A player sits at the front edge of a tongue drum and has to reach notes 247 mm away with a light mallet, without putting a hand over the top. This is its handle, 800 a year: a rubber ball with an 8.2 mm blind hole, 15 mm deep, is stretched over one end, the hole's bottom lying 5 mm past the ball's middle, and a shrink sleeve that closes from 12.7 to 6.4 mm covers the next 160 mm. Ball and sleeve weigh about 10 g, the whole mallet must stay under 40 g, it has to fit a bag 520 mm long, and the ball mustn't fly off in play.

Maple dowel of 9 mm is a stock size and 0.8 mm over the ball's hole, so the stretched rubber grips it. The sleeve shrinks tight on it too.

At 325 mm long, the shaft reaches 320 mm from the ball's middle. With the ball on the farthest note, some 70 mm is left in front of the drum for the hand. It weighs about 14.5 g, which makes a mallet of some 24 g.

Friction alone could let the ball creep off. A groove 3 mm wide and 8 mm in diameter, starting 4 mm from the end, lets the rubber close in behind a shoulder. A 1 mm chamfer on that end starts it into the tight hole.

The dowel is sawn to length, and only the ball's end is turned, standing a little way out of the collet so that it doesn't whip.

CAD program (FreeCAD, mm):

```python
"""Mallet shaft."""

import FreeCAD as App
import Part
from FreeCAD import Vector

SHAFT_D, SHAFT_REACH = 9, 320  # from the middle of the head
SHAFT_IN = 5
SHAFT_LEAD, NOTCH_Z, NOTCH_W, NOTCH_D = 1, 4, 3, 8  # a lead-in, and a notch that the rubber closes into

notch = Part.makeCylinder(SHAFT_D, NOTCH_W, Vector(0, 0, NOTCH_Z)).cut(
    Part.makeCylinder(NOTCH_D / 2, NOTCH_W, Vector(0, 0, NOTCH_Z))
)

shaft = Part.makeCylinder(SHAFT_D / 2, SHAFT_IN + SHAFT_REACH)
bottom_edges = [e for e in shaft.Edges if e.BoundBox.ZMax < SHAFT_LEAD]
shaft = shaft.makeChamfer(SHAFT_LEAD, bottom_edges).cut(notch)

result = shaft
Part.show(result)
```
